This shaft carries the overhung drive wheel of a pallet truck and turns it. Measured along the axis from the wheel's middle plane, the wheel hub has a 50 mm bore and a flat face at 26 mm; the gear case starts at 40, a 50 mm lip seal runs from 40.5 to 48.5, two tapered roller bearings of 40 mm bore sit at 52 to 78 and 112 to 138, and a crown wheel with a 40 mm bore, shrunk on with 0.04 mm, and a 12 mm key fills the space between them. The room inside the case ends at 146. The wheel brings 11.2 kN, up to 6.7 kN sideways at its 125 mm radius when it slides, and 500 Nm of peak torque from the motor, or 715 Nm from the brake. It runs in oil behind the seal; 300 a year.

Bending is worst at the middle of the inner bearing: 11.2 kN x 65 mm = 728 Nm, or 116 MPa on 40 mm, reversed at every turn. A sideways slide can add 840 Nm and bring it to 250 MPa. Heat-treated 42CrMo4 has the strength for both.

The shoulder before that bearing sees 93 and 226 MPa, and in a sharp inside corner a fatigue crack could start there. So that corner has a 1 mm radius, undercut into the shoulder's face: the bearing's small end sits there, and its corner may be too small to clear a radius that stands out. The undercut takes 2 of the face's 3 mm; the ring that is left, 1 mm wide and 141 mm2, bears a slide's 6.7 kN at 48 MPa. The radius still raises the stress about 2.3 times, to 214 MPa at every turn and 520 MPa in a slide. The steel bears about 340 MPa at every turn without end: half its 900 MPa tensile strength, less a quarter for size and finish. A slide goes beyond that and uses up some of the shaft's life, but stays below the 650 MPa yield.

The wheel end is a 100 mm flange, 12 mm thick, that fits between hub and case. Five M12 threads on a 76 mm circle clamp the hub, so friction carries the torque: the brake's 715 Nm is 19 kN at that radius, and five screws of class 8.8, at 40 kN each and a friction of 0.15, hold 30 kN. A 50 mm spigot centres the wheel.

The seal's land is hardened and ground, as the lip would wear a groove into it. Bearing seats and spigot are ground too, so that the wheel runs true. The crown wheel's shrink fit carries 650 Nm, and the key what the brake asks beyond that. The keyway stops inside the crown wheel's length, and a circlip groove behind the outer bearing holds the stack.

The part in CadQuery (millimetres):

```python
"""Wheel shaft."""

import cadquery as cq

RUNNING = 0.05
K5 = 0.01

WHEEL_BEARING_W = 26
INNER_SEAT_Y = 52
OUTER_SEAT_Y = 112
SEAL_LAND = 50
SHAFT_CLIP = (37.5, 1.85)
SHAFT_D = 40


def key_seat(radius, width, length, depth, z):
    """A DIN 6885 key's pocket on the +x side of a shaft."""
    return cq.Workplane("YZ").workplane(offset=radius - depth).center(0, z).slot2D(length, width, 90).extrude(depth + 1)


WHEEL_SEAT, CROWN_KEY = 26, (12, 32, 5, 95)  # the key: width, length, depth in the shaft, middle
LAND_END, SHAFT_END = INNER_SEAT_Y - 3, OUTER_SEAT_Y + WHEEL_BEARING_W
UNDERCUT_R = 1  # rounds the corner before the inner bearing, inside the shoulder's face, so that the bearing sits flat

r, land, groove, wide = (SHAFT_D + K5) / 2, SEAL_LAND / 2, SHAFT_CLIP[0] / 2, SHAFT_CLIP[1]

shaft = (
    cq.Workplane("XZ")
    .moveTo(0, 14)
    .lineTo(24, 14)
    .lineTo(25 - RUNNING / 2, 15)
    .lineTo(25 - RUNNING / 2, WHEEL_SEAT)
    .lineTo(50, WHEEL_SEAT)
    .lineTo(50, 38)
    .lineTo(land, 38)
    .lineTo(land, LAND_END)
    .lineTo(land - 2, INNER_SEAT_Y)
    .lineTo(r + 2 * UNDERCUT_R, INNER_SEAT_Y)
    .threePointArc((r + UNDERCUT_R, INNER_SEAT_Y - UNDERCUT_R), (r, INNER_SEAT_Y))
    .lineTo(r, SHAFT_END)
    .lineTo(groove, SHAFT_END)
    .lineTo(groove, SHAFT_END + wide)
    .lineTo(r, SHAFT_END + wide)
    .lineTo(r, SHAFT_END + 5)
    .lineTo(SHAFT_D / 2 - 1, SHAFT_END + 6)
    .lineTo(0, SHAFT_END + 6)
    .close()
    .revolve(360, (0, 0, 0), (0, 1, 0))
)

wheel_bolts = cq.Workplane("XY").workplane(offset=WHEEL_SEAT).polarArray(38, 0, 360, 5).circle(12 / 2).extrude(12)

result = shaft.cut(wheel_bolts).cut(key_seat(SHAFT_D / 2, *CROWN_KEY))
```
